At each end of a slide's travel two soft stops share the push of a stalled motor, 175 N in all, and take gentle homing runs; the user's switches prevent full-speed crashes. Each stop fits a blind hole, 3.3 mm across and 7 mm deep, in the housing's end face, 3.7 mm from the side and 3.7 mm from the top edge, and meets the flat aluminium end face of the carriage, which ends at a tunnel 2.3 mm inboard of the hole's axis. It may use up to 5 mm of the travel, must not stand out past the housing's side or top, and is pushed in by hand, 8,000 a year.

Each stop takes 175 / 2 = 87 N and has to yield without marking the carriage, so it is moulded in TPU.

The hole's axis lies 3.7 mm from both edges, which sets the largest head: 7.4 mm across, flush with the side and the top. The head is a dome 5 mm high. It touches first at its tip, so the contact starts on the axis, 2.3 mm clear of the tunnel, and spreads from there as the load rises. A flat head of this width would overlap the tunnel's edge at once.

A 3.5 mm stem with two 3.8 mm barbs is squeezed into the 3.3 mm hole and holds without glue. The stem is 6 mm long, so it doesn't bottom in the 7 mm hole and the head's shoulder seats on the housing. The mould parts on that shoulder. How far the dome squashes at 87 N is to be tested.

The model, in FreeCAD:

```python
"""Bumper."""

import math

import FreeCAD as App
import Part
from FreeCAD import Vector

LEAD_IN = 0.5
EDGE = 0.3
BUMPER_D, BUMPER_H = 7.4, 5
STEM_D = 3.5
STEM_L = 6
BARB_D, BARB_L, BARBS = 3.8, 2, 2

barbs = [p for k in range(1, BARBS + 1) for p in ((BARB_D / 2, k * BARB_L - EDGE - STEM_L), (STEM_D / 2, k * BARB_L - STEM_L))]
points = [(0, BUMPER_H), (0, -STEM_L), (STEM_D / 2 - LEAD_IN, -STEM_L), *barbs,
          (STEM_D / 2, 0), (BUMPER_D / 2, 0), (BUMPER_D / 2, BUMPER_H - BUMPER_D / 2)]
points = [Vector(x, 0, z) for x, z in points]

r = BUMPER_D / 2
mid = Vector(r * math.cos(math.pi / 4), 0, BUMPER_H - r + r * math.sin(math.pi / 4))
dome = Part.Arc(points[-1], mid, points[0]).toShape()

profile = Part.Face(Part.Wire(Part.makePolygon(points).Edges + [dome]))
bumper = profile.revolve(Vector(0, 0, 0), Vector(0, 0, 1), 360)

result = bumper
Part.show(result)
```
